The soft tread of a mecanum roller is yours. Nine such rollers make up a wheel that must run as a 65 mm circle. Each roller's axis is set at 45° to the axle, and its middle is 26.5 mm from the axle.

It sits on a hard nylon core: 7.2 mm across in the middle, tapering evenly to 6.4 mm at ±12.75 mm, then a short collar to ±13.2. Fixed lobes stand at ±13.55, with a recess 10.2 mm across there that widens towards the middle. The tread must never touch them.

It carries up to 20 N on hard indoor floors, must grip without marking, and can be pushed along its axis with 14 N. It is never replaced on its own. 72,000 a year.

The circle sets the outline. In the middle the tread must reach 32.5 mm from the axle, so its radius there is 32.5 − 26.5 = 6 mm. Towards the ends the slanted axis moves away from the axle, so the tread must thin. At ±12.75 mm a radius of 4.6 mm again reaches 32.5 mm. One arc joins these points and makes a barrel.

TPU grips like rubber, wears well, and can be moulded straight over the core, which saves fitting 72,000 sleeves. The core's thick middle locks it: the tyre's ends close to 6.4 mm and would have to stretch over 7.2 mm to slide off.

The wall is 2.4 mm in the middle and 1.4 mm at the ends. The tyre stops at 25.5 mm long, where the collars begin. They touch the lobes first, and the tread's ends keep 0.5 mm of room in the recess all round.

The model, in build123d:

```python
"""Roller tyre."""

from build123d import *

ROLLER_D, ROLLER_END_D, ROLLER_L = 12, 9.2, 25.5  # this arc keeps the tread on the 65 mm circle
CORE_D = 6.4
CORE_WAIST_D = 7.2

end = ROLLER_L / 2
with BuildPart() as tyre:
    with BuildSketch(Plane.XZ):
        with BuildLine():
            ThreePointArc((ROLLER_END_D / 2, -end), (ROLLER_D / 2, 0), (ROLLER_END_D / 2, end))
            Polyline((ROLLER_END_D / 2, end), (CORE_D / 2, end), (CORE_WAIST_D / 2, 0), (CORE_D / 2, -end), (ROLLER_END_D / 2, -end))
        make_face()
    revolve(axis=Axis.Z)

result = tyre.part
```
